Each end wheel of the robot's tracks is made of two equal halves screwed to a core. You are designing the half.

Distances are from the wheel's middle plane:
- Core: face at 8 mm. A 27.85 mm spigot reaches on to 11 and must centre the half. M4 threads on a 36 mm circle, every 60 degrees; each half uses three.
- Ball bearing 12 × 28 × 8: from 12 to 20, on a fixed 12 mm axle.
- Side plate of the track unit: at 24. Nothing may touch it.
- Track: HTD 8M, 38 mm wide, with a toothless 16 mm lane in its middle. The wheel has 30 teeth and must keep the track from wandering off.

The track pulls 79 N, 157 at peak. Dusty and unlubricated. 800 a year.

Turned nylon with milled teeth suits a dry, dusty track, and 800 pieces a year don't yet call for a mould.

The half is 15 mm wide and ends at 23 mm, 1 mm short of the side plate. Its outer 3 mm is an 80 mm flange, 2.5 mm higher than the 75 mm toothed rim. With its partner it leaves 40 mm for the 38 mm track.

One 27.91 mm bore serves twice. The bearing is pressed in against the flange, and the core's spigot enters behind it, so tread and bearing share a centre. The interference is 0.09 mm, because nylon gives. The flange's 22 mm hole clears the axle and leaves a 3 mm shoulder for the outer ring.

Three countersunk holes keep the screw heads off the side plate. They lie in line with tooth grooves, and 60 degrees is five whole teeth, so the same piece fits either side with its teeth in step.

The part in CadQuery (millimetres):

```python
"""Wheel half. z runs from the flange's face toward the wheel's middle."""

import math
import cadquery as cq

CLEAR = {2: 2.4, 3: 3.4, 4: 4.5, 5: 5.5, 6: 6.6}
SINK = 2.24  # head of an ISO 10642 screw, in diameters
BEARINGS = {"6001": (12, 28, 8), "6903": (17, 30, 7), "6801": (12, 21, 5), "688": (8, 16, 5), "696": (6, 15, 5), "3901": (12, 24, 10)}
nylon_grip = 0.09
lead_in = 0.5
wheel_w = 46
flange_d = 80
flange_t = 3
core_w = 16
wheel_circle = 36
half_w = (wheel_w - core_w) / 2
wheel_seat, wheel_bore = BEARINGS["6001"][1] - nylon_grip, 22
HTD8 = {"pitch": 8, "line": 0.69, "back": 2.2, "tooth": 2.5, "sunk": 0.8, "groove": 2.7, "tip": 0.8}  # line: from the pulley's rim to the cords
wheel_teeth = 30


def round_bar(d, z0, z1):
    """A cylinder about the z axis."""
    return cq.Workplane("XY", origin=(0, 0, z0)).circle(d / 2).extrude(z1 - z0)


def pitch_r(form, teeth):
    return teeth * form["pitch"] / (2 * math.pi)


def rim_d(form, teeth):
    return 2 * (pitch_r(form, teeth) - form["line"])


def pulley(form, teeth, width):
    """An HTD pulley, with a groove on +x."""
    return (
        round_bar(rim_d(form, teeth), 0, width)
        .polarArray(rim_d(form, teeth) / 2 - form["sunk"], 0, 360, teeth)
        .circle(form["groove"])
        .cutBlind(width)
        .edges("|Z")
        .fillet(form["tip"])
    )


flange = round_bar(flange_d, 0, flange_t).faces("<Z").edges().chamfer(lead_in)

half = (
    pulley(HTD8, wheel_teeth, half_w)
    .union(flange)
    .cut(round_bar(wheel_bore, 0, half_w))
    .cut(round_bar(wheel_seat, flange_t, half_w))
)
half = (
    half.faces(">Z")
    .edges("%CIRCLE")
    .filter(lambda e: abs(2 * e.radius() - wheel_seat) < 1e-4)
    .chamfer(lead_in)
)

# countersunk M4 screws, from the flange's face
result = (
    half.copyWorkplane(cq.Workplane(cq.Plane((0, 0, 0), (1, 0, 0), (0, 0, -1))))
    .polarArray(wheel_circle / 2, 0, 360, 3)
    .cskHole(CLEAR[4], SINK * 4, 90)
)
```
